A robot joint's drive is built round one central body, 720 a year. Distances run rearward from the reducer's mounting face.

- Reducer: 70 mm across, 54 register bore 2 deep, twelve M3 screws on a 62 circle that reach 6 in, and a 3 mm dowel between two of them.
- Bearing: 20 × 32 × 7, from 2 to 9, pushed forward with up to 164 N.
- Stator: 60 diameter, from 13 to 26. Its windings are 57 across and stand out 3 at each end.
- Rear cover: 60 spigot, 2 long, with its face at 32. Three M3 studs on a 66 circle reach 5.5 in.
- Arm housing: 83 bore from 6.5 on, with a shoulder at 18.5 that narrows to 79.5. Six radial M4 screws at 13.
- Output flange: turns round the front of the body, with its rear edge at 5.5. Its 70 × 76 × 3 lip seal runs on the body from 2.5 to 5.5.
- Torque: 82 N m peak, from reducer to housing.
- Rotor, reducer and housing share one axis.

Every neighbour sits on a round seat and all seats share an axis, so the body is turned, from 6061-T6. The bearing and stator seats both open to the rear and can be bored in one setting.

At the front, a 53.98 mm spigot 1.5 high centres the reducer. Behind it, a lip with a 29 mm bore stops the bearing against its spring. The stator glues into a 60.04 bore and stops on a step at 13. Beyond that step the bore is 58, which clears the windings.

From the mounting face to 6.5 the body is 70 across, like the reducer, and the flange's seal runs on it. That track needs a smooth finish, Ra 0.8 or better, without spiral tool marks that would lead dirt or grease past the lip. It must be hard too, and bare 6061-T6 isn't: the lip and the dirt it traps would wear a groove. So the track must be hard-anodised, about 0.03 mm thick, and polished back to that finish, with the rest of the body masked. The ring behind it starts 1 mm clear of the turning flange.

An 82.96 ring from 6.5 to 18.5 fills the housing's seat and carries six radial M4 threads. At 82 N m each takes 82 / 0.0415 / 6 = 330 N. Twelve M3 threads and a reamed dowel hole pass the same torque from the reducer.

Behind the ring the body is 73 across. That leaves 6.5 mm of wall round the stator for the three rear M3 threads.

The part in CadQuery (millimetres):

```python
"""Large motor can."""

import cadquery as cq

# joint size
BORE = 83  # housing bore
RING = (-18.5, -6.5)  # the can's seat in the housing
SCREW = 4  # radial screws
ANGLES = (30, 90, 150, 210, 270, 330)
GEAR = 70  # reducer diameter
GEAR_CIRCLE = 62
STATOR = 60
CAN = 73
POSTS = 66
GEAR_COUNT = 12  # screws that hold the reducer

CAN_WALL = -9
STACK = (-26, -13)
CAN_REAR = -32
BEARING = (20, 32, 7)
GEAR_DOWEL = (3, 8)
POST_ANGLES = (60, 180, 300)
PITCH = {3: 0.5, 4: 0.7}


def turn(points):
    """Revolves (radius, height) corners about the z axis."""
    return cq.Workplane("XZ").polyline(points).close().revolve(360, (0, 0), (0, 1))


def tapped(size, thread):
    """A cutter for a blind tapped hole along +z, with its thread at the major diameter and its drill point."""
    pitch = PITCH[size]
    r = round(size - pitch + 0.01, 1) / 2
    depth = thread + 2 * pitch
    return turn([(0, -0.2), (size / 2, -0.2), (size / 2, thread), (r, thread), (r, depth), (0, depth + 0.6 * r)])


def reamed(d, depth):
    """A cutter for a blind dowel hole along +z."""
    r = d / 2
    return turn([(0, -0.2), (r, -0.2), (r, depth), (0, depth + 0.6 * r)])


def drill(body, cutter, angles):
    """Cuts a hole at each angle about the z axis."""
    for a in angles:
        body = body.cut(cutter.rotate((0, 0, 0), (0, 0, 1), a))
    return body


# Motor can: reducer spigot, front bearing seat, stator seat, and the ring that seats in the housing.
seat, pilot, stator = BORE / 2 - 0.02, GEAR_CIRCLE / 2 - 4.01, STATOR / 2 + 0.02
nose, can, bearing = GEAR / 2, CAN / 2, BEARING[1] / 2

piece = turn([
    (14.5, 1.5),
    (pilot - 0.3, 1.5), (pilot, 1.5 - 0.3),
    (pilot, 0),
    (nose - 0.8, 0), (nose, -0.8),
    (nose, RING[1]),
    (seat - 0.3, RING[1]), (seat, RING[1] - 0.3),
    (seat, RING[0] + 0.3), (seat - 0.3, RING[0]),
    (can, RING[0]),
    (can, CAN_REAR + 0.3), (can - 0.3, CAN_REAR),
    (stator + 0.4, CAN_REAR), (stator, CAN_REAR + 0.4),
    (stator, STACK[1]),
    (stator - 1, STACK[1]),
    (stator - 1, CAN_WALL),
    (bearing + 0.4, CAN_WALL), (bearing, CAN_WALL + 0.4),
    (bearing, CAN_WALL + BEARING[2]),
    (14.5, CAN_WALL + BEARING[2]),
])

# screws that hold the reducer
gear_tap = tapped(3, 7.5).rotate((0, 0, 0), (1, 0, 0), 180).translate((GEAR_CIRCLE / 2, 0, 0))
piece = drill(piece, gear_tap, [k * 360 / GEAR_COUNT for k in range(GEAR_COUNT)])

# posts
post_tap = tapped(3, 8).translate((POSTS / 2, 0, CAN_REAR))
piece = drill(piece, post_tap, POST_ANGLES)

# radial screws
ring_z = sum(RING) / 2 - 0.5
radial_tap = tapped(SCREW, 6.3).rotate((0, 0, 0), (0, 1, 0), -90).translate((BORE / 2, 0, ring_z))
piece = drill(piece, radial_tap, ANGLES)

# reducer dowel
gear_dowel = reamed(GEAR_DOWEL[0] - 0.02, 5).rotate((0, 0, 0), (1, 0, 0), 180).translate((GEAR_CIRCLE / 2, 0, 0))
piece = drill(piece, gear_dowel, [180 / GEAR_COUNT])

result = piece
```
